Design the renewable liner that seals a DN100 water valve at 16 bar from either side, and also seals against both pipe flanges without gaskets. From the bore centre, the iron body offers a band of 55 mm radius and 38 mm width, with a recess of 64 mm radius on each side, out to faces 52 mm apart. The disc has a spherical edge of 50.6 mm radius, about 6 mm wide, and turns 90° on a vertical axis. Its two hubs end in flats 48 mm above and below the centre, 26 mm across, where 16 mm stems pass through. The water reaches 60 °C and the valve may stand open for years. Production is 3,000 a year.

EPDM suits warm water and long standing, and compression moulding gives the whole ring in one shot. The liner is loose: it folds into the bore, and its flanges spring out on both sides of the band.

The middle of the bore is 100 mm across for a width of 9 mm, so the disc squeezes it 0.6 mm a side, 12% of the 5 mm of rubber. From there it opens to 104 mm at the mouths, so the edge meets full squeeze only near shut.

Two moulded flats lie 47 mm from the centre. The hubs press 1 mm into their 8 mm of rubber, and the 15.2 mm holes grip the 16 mm stems as a second seal.

The liner is 53 mm wide, with a 1 mm bead round each face. It therefore stands 1.5 mm proud on each side before the pipe flanges close on it.

The part in CadQuery (millimetres):

```python
"""Seat."""

import cadquery as cq

BAND_R, BAND_W, RECESS_R = 55, 38, 64  # the band that the seat straddles
BORE_R, MOUTH_R, SEAT_W, BEAD_W, BEAD_H = 50, 52, 53, 5, 1
HUB_SQUEEZE = 1
SEAT_HOLE = 15.2
DISC_RIM = 4.5
HUB_END = 48
HUB_R = 13

face, flat = SEAT_W / 2, HUB_END - HUB_SQUEEZE
half = [
    (BAND_R, BAND_W / 2),
    (RECESS_R, BAND_W / 2),
    (RECESS_R, face + BEAD_H),
    (RECESS_R - BEAD_W + BEAD_H, face + BEAD_H),
    (RECESS_R - BEAD_W, face),
    (MOUTH_R, face),
    (BORE_R, DISC_RIM),
]
seat = (
    cq.Workplane("XY")
    .polyline(half + [(x, -y) for x, y in reversed(half)])
    .close()
    .revolve(360, (0, 0, 0), (0, 1, 0))
)
seat = seat.edges("%CIRCLE").filter(lambda e: abs(e.radius() - MOUTH_R) < 0.01).fillet(2)
seat = seat.edges(">Y or <Y").fillet(1.5)

# the flat that a hub seals on
pad = (
    cq.Workplane("XZ")
    .polyline([(0, flat), (HUB_R + 4.5, flat), (HUB_R + 10, BAND_R), (0, BAND_R)])
    .close()
    .revolve(360, (0, 0, 0), (0, 1, 0))
    .intersect(cq.Workplane("XZ").circle(BAND_R - 1).extrude(face, both=True))
)

result = (
    seat.union(pad)
    .union(pad.mirror("XY"))
    .cut(cq.Workplane("XY").circle(SEAT_HOLE / 2).extrude(RECESS_R, both=True))
)
```
